Where a gusset ends under the 2 mm stainless head plate of a UV-C tower, the plate bends sharply over its tip; this part reinforces that spot from above, four to a tower and 80 a year. Measured from the tower's axis, the gusset's tip is at 105 mm, its tenon (2 mm thick, 20 mm long, centred at 90.4 mm) stands 2 mm above the plate, and a hand may press with 200 N on a rim at 239 mm. Slits in the plate leave a free circle of about 73 mm round a point 104 mm out, and a cover lies 10 mm above.

If one spoke took the whole load, the moment over the gusset's tip would be 200 N × 134 mm = 27 N·m. A second 2 mm sheet at least doubles the section modulus there. Welded along its edge so that both sheets work together, it gives up to four times as much.

A plain disc of 64 mm, centred 104 mm out, reaches from 72 to 136 mm. At its outer edge the moment has fallen to 21 N·m, and it stays inside the free circle between the slits. Being round, it has no corner where stress would gather.

Beyond the disc the plate is single again. Over the 73 mm between the slits, 21 N·m would make 21 000 / (73 × 2² / 6) = 430 MPa, twice the yield point of 304 (about 210 MPa). So the disc doesn't make one spoke strong enough for the whole load: the rim, a closed hoop of 22 mm tube, has to take at least half of that moment off it. Before the rest are made, the first tower's rim is pressed with 200 N over a spoke, and no bend may stay in the plate.

A slot of 2.4 x 20.4 mm, 13.6 mm off the centre, drops over the tenon and ends flush with it. That places the disc without a jig. It is laser cut from the same stainless 304 sheet as its plate and polished with the tower.

The part in FreeCAD (millimetres):

```python
"""Doubler. Backs the top plate where a gusset ends, and is located by that gusset's tenon.

The origin is the disc's centre, and +y points to the tower's axis. TENON_AT counts from the mast's outside.
"""

import FreeCAD as App
import Part
from FreeCAD import Vector

PLATE_T = 2
MAST_D = 50.8
TENON_L = 20
TENON_AT = 65
TENON_PLAY = 0.4
DOUBLER_D, DOUBLER_R = 64, 104

slot_w = PLATE_T + TENON_PLAY
slot_l = TENON_L + TENON_PLAY
slot_y = DOUBLER_R - MAST_D / 2 - TENON_AT

disc = Part.makeCylinder(DOUBLER_D / 2, PLATE_T)
slot = Part.makeBox(slot_w, slot_l, PLATE_T + 2, Vector(-slot_w / 2, slot_y - slot_l / 2, -1))
doubler = disc.cut(slot)

result = doubler
Part.show(result)
```
